A ring piston surrounds a spindle shaft and pushes forward to release the tool. Positions in mm ahead of the cylinder's end wall.

- Cylinder: bore 100. The end wall has a 68 bore, 23.5 long, with a rod seal 4 to 8 inside it.
- Oil: 45 bar, entering at the end wall; 19 kN.
- Shaft: 57.95 across, turning at 12,000 rpm when the piston is at rest.
- Target: a ring on the shaft, 74 across, rear face at 17. Leave 2 of gap at rest.
- Front stop: a cover at 41.5, to be met after a 9 stroke.
- Return: fourteen springs, 8 across, 64.5 free, 5.7 N/mm each, in pockets 25 deep in the cover, on circle 88, every 18° clockwise from the top, seen from the front. Sensors in the cover take the places at 72, 108 and 162°, and the three opposite (252, 288 and 342°) stay empty too. Together the springs must give at least 0.9 kN at rest.
- One million strokes.
- Make 400 a year.

The shape is a stepped sleeve, turned from 42CrMo4, nitrided for the million strokes and ground on its two sliding fits.

The head is 99.95 mm across and 30 mm long, and the rod 67.95 mm. A low boss, 78 mm across, rests on the end wall and leaves a space round it for the oil to enter.

The front is bored to 77 mm, which takes in the target ring with 1.5 mm a side. The bore ends in the pushing face, 15 mm ahead of the wall. Behind it a 60 mm bore clears the shaft by 1 mm.

Spring pockets 18 mm deep leave the springs 52 mm long at rest: 14 × 12.5 mm × 5.7 N/mm = 1.0 kN. The O-ring groove lies 3 mm behind their floors, so the two do not meet.

The rod reaches 21.5 mm into the end wall, so its full diameter still covers the rod seal after the stroke. Its tip is tapered to enter that seal.

The model, in CadQuery:

```python
"""Piston.

Its front face is on z = 0, z runs to the rear and x points to the top. At rest the cylinder's end wall is at z = 32.5.
Names that end in _Z count from the spindle's nose instead.
"""

import math

import cadquery as cq

RUN = 0.05
EDGE = 0.5
SEAL_W = 4.15
OVERTRAVEL = 1.5
RELEASE = 5
PISTON_GAP = 2
FLOAT = 0.5
STROKE = OVERTRAVEL + RELEASE
PISTON_STROKE = PISTON_GAP + FLOAT + STROKE
HOUSING_Z = 41
HOUSING_L = 287
RELEASE_L = 40
RELEASE_Z = 359
CYLINDER_Z = 367
PISTON_D, ROD_D, PISTON_BORE, SKIRT_BORE, CYLINDER_DEEP = 100, 68, 60, 77, 49
SPIGOT_L = 8
REAR_COVER_L = 54.5
REAR_COVER_Z = HOUSING_Z + HOUSING_L - SPIGOT_L
SENSOR_ANGLES = (72, 108, 162)
PISTON_Z = REAR_COVER_Z + REAR_COVER_L + PISTON_STROKE
THRUST_AT = RELEASE_Z + RELEASE_L + PISTON_GAP - PISTON_Z
BOSS_END = CYLINDER_Z + CYLINDER_DEEP - PISTON_Z
PISTON_HEAD_L, BOSS_D, PISTON_L, PISTON_SEAL_AT, PISTON_SEAL_D = 30, 78, 54, 23, 95
SPRING_CIRCLE = 88
POCKET_D = 8.5
POCKET_DEEP = 18
SPRING_ANGLES = [angle for angle in range(0, 360, 18) if angle % 180 not in SENSOR_ANGLES]
SKIRT_EDGE = 0.3

head_r = (PISTON_D - RUN) / 2
boss_r = BOSS_D / 2
rod_r = (ROD_D - RUN) / 2
bore_r = PISTON_BORE / 2
skirt_r = SKIRT_BORE / 2


def around(circle, angles):
    """Points on a circle."""
    return [
        (circle / 2 * math.cos(math.radians(angle)), circle / 2 * math.sin(math.radians(angle)))
        for angle in angles
    ]


# Half the section of the turned piece, with its chamfers
piston = (
    cq.Workplane("XZ")
    .polyline([
        # outside
        (head_r - EDGE, 0),
        (head_r, EDGE),
        (head_r, PISTON_HEAD_L - EDGE),
        (head_r - EDGE, PISTON_HEAD_L),
        (boss_r, PISTON_HEAD_L),
        (boss_r, BOSS_END - EDGE),
        (boss_r - EDGE, BOSS_END),
        (rod_r, BOSS_END),
        (rod_r, PISTON_L - 3),
        ((ROD_D - 2) / 2, PISTON_L),
        # inside
        (bore_r + EDGE, PISTON_L),
        (bore_r, PISTON_L - EDGE),
        (bore_r, THRUST_AT + EDGE),
        (bore_r + EDGE, THRUST_AT),
        (skirt_r, THRUST_AT),
        (skirt_r, SKIRT_EDGE),
        (skirt_r + SKIRT_EDGE, 0),
    ])
    .close()
    .revolve(360, (0, 0, 0), (0, 1, 0))
)

groove = (
    cq.Workplane("XY", origin=(0, 0, PISTON_SEAL_AT - SEAL_W / 2))
    .circle(PISTON_D / 2)
    .circle(PISTON_SEAL_D / 2)
    .extrude(SEAL_W)
)

pockets = (
    cq.Workplane("XY")
    .pushPoints(around(SPRING_CIRCLE, SPRING_ANGLES))
    .circle(POCKET_D / 2)
    .extrude(POCKET_DEEP)
)

result = piston.cut(groove).cut(pockets)
```
